In an oil lantern the glass globe stands on a plate that is raised for lighting and swung back for cleaning. Design this plate. Its datum is the underside of its floor, on the globe's axis; y points to the rear.

- The glass foot is 67 mm across. Glass and chimney spring press on it with up to 19 N.
- A flame cone with a 28 mm neck passes through the middle. A flange below and a 31 mm bead, formed above after fitting, clamp it.
- A hinge sleeve hangs below at y = 25 mm. Two tabs, 8 mm wide and 0.6 mm thick, come up 1.75 mm before and behind that line and are bent outward.
- Four ends of 1.6 mm guard wire are brazed in at x = ±33.5, y = ±15.5 mm, above the floor's level.
- A catch stands 47 mm to the right; stay clear of it.

Some extra air should reach the flame through the plate, but not a gust. 200,000 a year.

The glass needs a shallow seat that it can't slide out of. I draw a dish from 0.3 mm DC01 steel, 69.4 mm across inside and 3.7 mm deep, which leaves the glass 1.2 mm a side. Black paint goes on after the guards are brazed.

From the dish's edge a flange runs out to 78 mm, and its rim is turned down 2.5 mm. Wall, flange and rim stiffen the thin floor against the 19 N, and the rim stays 8 mm from the catch. The four 1.76 mm holes for the guard wires are in this flange, outside the glass.

The middle hole is 28.6 mm, so the cone's neck passes and its flange and bead clamp the edge. Two slots of 8.4 × 1.4 mm take the hinge tabs, with room for their outward bend.

Forty-one holes of 2.5 mm admit air over 200 mm². Many small holes break up a gust better than a few large ones. The holes nearest to the hinge slots are left out, because the floor carries the load there.

CAD program (CadQuery, mm):

```python
"""Globe plate."""

import cadquery as cq

sheet = 0.3
strip = 0.6
solder_gap = 0.08
play = 0.1  # a side, round a wire
air_d = 2.5
cone_r = 14
plate_r, plate_h = 39, 4
floor_r = 34.7
skirt_z = 1.5
foot_bend, rim_bend = 0.6, 1
guard_d = 1.6
guard_foot = (-33.5, 15.5)
crank_d = 2.5
pin_y = 25
hinge_tab_w = 8
hinge_r = crank_d / 2 + 2 * play
hinge_slot = (hinge_tab_w + 4 * play, 2 * strip + 2 * play)

# bend radii on the other face of the sheet
foot_back = foot_bend + sheet
rim_back = rim_bend - sheet

plate = (
    cq.Workplane("XZ")
    .moveTo(cone_r + sheet, sheet)
    .lineTo(floor_r - foot_bend, sheet)
    .tangentArcPoint((foot_bend, foot_bend))
    .lineTo(floor_r, plate_h - rim_bend)
    .tangentArcPoint((rim_bend, rim_bend))
    .lineTo(plate_r - rim_bend, plate_h)
    .tangentArcPoint((rim_bend, -rim_bend))
    .lineTo(plate_r, skirt_z)
    .lineTo(plate_r - sheet, skirt_z)
    .lineTo(plate_r - sheet, plate_h - rim_bend)
    .tangentArcPoint((-rim_back, rim_back))
    .lineTo(floor_r + rim_bend, plate_h - sheet)
    .tangentArcPoint((-rim_back, -rim_back))
    .lineTo(floor_r + sheet, foot_back)
    .tangentArcPoint((-foot_back, -foot_back))
    .lineTo(cone_r + sheet, 0)
    .close()
    .revolve(360, (0, 0, 0), (0, 1, 0))
)

# three rings of air holes, left open at the hinge
step = 360 / 15
plate_holes = (
    cq.Workplane("XY")
    .polarArray(21.5, 90 + step, step, 14, fill=False)
    .circle(air_d / 2)
    .extrude(plate_h)
    .polarArray(28.5, 90 + step, step, 14, fill=False)
    .circle(air_d / 2)
    .extrude(plate_h)
    .polarArray(25, 102 + step, step, 13, fill=False)
    .circle(air_d / 2)
    .extrude(plate_h)
)

guard_holes = (
    cq.Workplane("XY")
    .rarray(2 * abs(guard_foot[0]), 2 * guard_foot[1], 2, 2)
    .circle(guard_d / 2 + solder_gap)
    .extrude(plate_h + 1)
)

hinge_slots = (
    cq.Workplane("XY")
    .pushPoints([(0, pin_y + way * (hinge_r + strip)) for way in (-1, 1)])
    .rect(*hinge_slot)
    .extrude(1, both=True)
)

result = plate.cut(plate_holes).cut(guard_holes).cut(hinge_slots)
```
